The head of a reception robot turns on a hollow spindle. Design the fixed housing that holds the spindle's two bearings on top of the torso frame; 1,000 a year.

Heights are from the frame's top face.
- Frame: 3 mm steel, 64.5 mm hole, four M5 nuts underneath on an 80 mm circle, the first at 45 degrees to straight ahead and the others every 90.
- Bearings: 30 x 42 x 7, from -3 to 4 and from 31 to 38. A spacer on the spindle keeps the inner rings apart.
- Spindle: above the bearings it widens to a 62 mm flange, whose underside is at 39.
- Stop: a 6 mm hardened pin hangs from that flange, 26 from the axis and straight behind it when the head looks ahead, and ends at 34. It must allow 60 to 61 degrees to either side.

The head with its tilt drive weighs about 2.5 kg. Its drive can run against the stop with 4.4 N m. The bearings should be replaceable, and the head must not wobble.

Both bearings have to line up and the stop has to be square to them, so one turned piece carries all three. I use 6061-T6 bar, with the holes and the slot milled afterwards.

- The bearing seats are 41.98 mm, a light press for the outer rings. Between them the bore narrows to 39.48, which gives each ring a shoulder. The centres are 34 mm apart.
- A 64 mm spigot, 3 long, centres the housing in the frame.
- The flange is 94 across and 6 thick, with four 5.5 mm holes on the 80 mm circle.
- The stop is an arc slot in the top face, 6.4 wide and 4.5 deep, its end centres 120 degrees apart. The pin meets its round ends: 4.4 N m / 26 mm = 169 N, about 7 MPa on the aluminium.
- The slot sets the tube's diameter. At 62 mm it leaves 1.8 mm of wall on either side.

The housing is anodised with the seats masked.

CAD program (build123d, mm):

```python
"""Neck housing."""

import math
from build123d import *

PAN_RANGE = (-60, 60)
CLEAR = {2.5: 2.9, 3: 3.4, 4: 4.5, 5: 5.5, 6: 6.6, 8: 9, 10: 11}  # ISO 273 clearance holes
FOOT_T = 3
FLANGE_D = 94
FLANGE_T = 6
SPIGOT_D = 64
FLANGE_PCD = 80
SEAT_TIGHT = 0.02  # N7 for the outer rings
BEARING_W = 7
STOP_SLOT_W = 6.4
STOP_SLOT_DEEP = 4.5
NECK_BEARING_D = 42
NECK_TUBE_D = 62
NECK_LENGTH = 38
NECK_PIN_R = 26


def outline(corners):
    """A face inside corners (u, v) or (u, v, radius)."""
    ends, arcs = [], []
    for k, corner in enumerate(corners):
        here, radius = Vector(corner[:2]), corner[2] if len(corner) > 2 else 0
        a, b = ((Vector(corners[j % len(corners)][:2]) - here).normalized() for j in (k - 1, k + 1))
        half = math.radians(a.get_angle(b)) / 2
        ends.append((here + a * radius / math.tan(half), here + b * radius / math.tan(half)))
        if radius:
            arcs.append(Edge.make_three_point_arc(ends[-1][0], here + (a + b).normalized() * radius * (1 / math.sin(half) - 1), ends[-1][1]))
    lines = [Edge.make_line(p[1], q[0]) for p, q in zip(ends, ends[1:] + ends[:1]) if (p[1] - q[0]).length > 1e-6]
    return Face(Wire(lines + arcs))


def prism(face, start, end, plane=Plane.XY):
    """A face on a plane, drawn out from start to end along the plane's normal."""
    return Solid.extrude(plane.offset(start).location * face, plane.z_dir * (end - start))


def cone(d0, start, d1, end, u=0, v=0, plane=Plane.XY):
    low, high = sorted(((start, d0), (end, d1)))
    base = Plane(plane.from_local_coords((u, v, low[0])), plane.x_dir, plane.z_dir)
    return Solid.make_cylinder(d0 / 2, high[0] - low[0], base) if d0 == d1 else Solid.make_cone(low[1] / 2, high[1] / 2, high[0] - low[0], base)


def rod(d, start, end, u=0, v=0, plane=Plane.XY):
    return cone(d, start, d, end, u, v, plane)


def polar(radius, angle):
    return radius * math.cos(math.radians(angle)), radius * math.sin(math.radians(angle))


def bolt_circle(d, count, first=45):
    return [polar(d / 2, first + 360 * k / count) for k in range(count)]


def holes(d, spots, start, end, plane=Plane.XY):
    return [rod(d, start, end, u, v, plane) for u, v in spots]


def arc_slot(radius, middle, sweep, width):
    """A slot with round ends, whose centres lie sweep degrees apart."""
    with BuildSketch() as sketch:
        SlotArc(Edge.make_circle(radius, Plane.XY, middle - sweep / 2, middle + sweep / 2), width)
    return sketch.face()


def turned(profile):
    """A half section of corners (diameter, z) or (diameter, z, radius), ready to be revolved about Z."""
    return Plane.XZ.location * outline([(d / 2, *rest) for d, *rest in profile])


def chamfered(d, start, end, edge=0.5):
    """The outside of a plain round, from start to end, as (diameter, z)."""
    return [(d - 2 * edge, start), (d, start + edge), (d, end - edge), (d - 2 * edge, end)]


def housing_profiles(start, length, tube_d, seat_d):
    """(outside, bore) of a flanged bearing housing, each from its spigot to its far end."""
    seat_d -= SEAT_TIGHT
    outside = [(SPIGOT_D - 1, start), (SPIGOT_D, start + 0.5), (SPIGOT_D, 0), *chamfered(FLANGE_D, 0, FLANGE_T), (tube_d, FLANGE_T), (tube_d, length - 0.5), (tube_d - 1, length)]
    bore = [(seat_d + 1, start), (seat_d, start + 0.5), (seat_d, start + BEARING_W), (seat_d - 2.5, start + BEARING_W),
            (seat_d - 2.5, length - BEARING_W), (seat_d, length - BEARING_W), (seat_d, length - 0.5), (seat_d + 1, length)]
    return outside, bore


NECK_HOUSING = housing_profiles(-FOOT_T, NECK_LENGTH, NECK_TUBE_D, NECK_BEARING_D)
PAN_SWEEP = PAN_RANGE[1] - PAN_RANGE[0]
profiles = NECK_HOUSING
length = NECK_LENGTH
pin_r = NECK_PIN_R
sweep = PAN_SWEEP

with BuildPart() as part:
    revolve(turned(profiles[0] + profiles[1][::-1]), Axis.Z)
    add(holes(CLEAR[5], bolt_circle(FLANGE_PCD, 4), 0, FLANGE_T), mode=Mode.SUBTRACT)
    add(prism(arc_slot(pin_r, 90, sweep, STOP_SLOT_W), length - STOP_SLOT_DEEP, length), mode=Mode.SUBTRACT)

result = part.part
```
